Two posts hold the bottom and top plates of a quadcopter apart at the tail, and carry the tail mount with the battery socket.

- The plates' inner faces are 32 mm apart. An M3 x 8 screw comes through each: the bottom plate is 3 mm thick, the top plate 2.5 mm.
- The tail mount slides over the post from above and grips it over nearly its whole height. Its sleeve may be 7.4 mm across outside and needs a wall of 1 mm.
- Pushing the battery plug home loads each post sideways with 18 N, 19 mm above the bottom plate.
- The screws are undone often, for repairs.
- 6,000 posts a year.

The sleeve leaves 5.4 mm for the post, and an M3 thread needs metal round it. A diameter of 5 mm leaves 1 mm of wall outside the thread and some room for the sleeve's grip.

The sideways push bends the post by 18 x 19 x 13 / 32 = 139 N mm. On a 5 mm bar that is about 11 MPa, so aluminium 6061 is ample, and it is light and turns well. It is anodised.

The post stays cylindrical from end to end, since the sleeve grips nearly all of it. Both ends are threaded 7 mm deep in 9.5 mm drillings. The screws reach in 5 and 5.5 mm, so neither can bottom before it clamps its plate. Chamfers of 0.3 mm lead the sleeve on.

The part in CadQuery (millimetres):

```python
"""Rear post."""

import cadquery as cq

BUTTON_HEAD = 1.65                  # the quadcopter stands on the M3 heads under the bottom plate
BOTTOM_T = 3
ARM_T = 6
MID_T = 3
POST_D, POST_L = 5, 23
POST_THREAD, POST_DRILL = 7, 9.5
BOTTOM_Z = BUTTON_HEAD
ARM_Z = BOTTOM_Z + BOTTOM_T
MID_Z = ARM_Z + ARM_T
DECK_Z = MID_Z + MID_T
TOP_Z = DECK_Z + POST_L
BAY_H = TOP_Z - ARM_Z               # between the plates' inner faces: the post's length
M3_CORE = 2.5
EDGE = 0.3                          # lead-in chamfers

length = BAY_H

result = (
    cq.Workplane("XY")
    .circle(POST_D / 2)
    .extrude(length)
    .edges("%CIRCLE")
    .chamfer(EDGE)
    .faces(">Z")
    .workplane()
    .cboreHole(M3_CORE, 3, POST_THREAD, POST_DRILL)
    .faces("<Z")
    .workplane()
    .cboreHole(M3_CORE, 3, POST_THREAD, POST_DRILL)
)
```
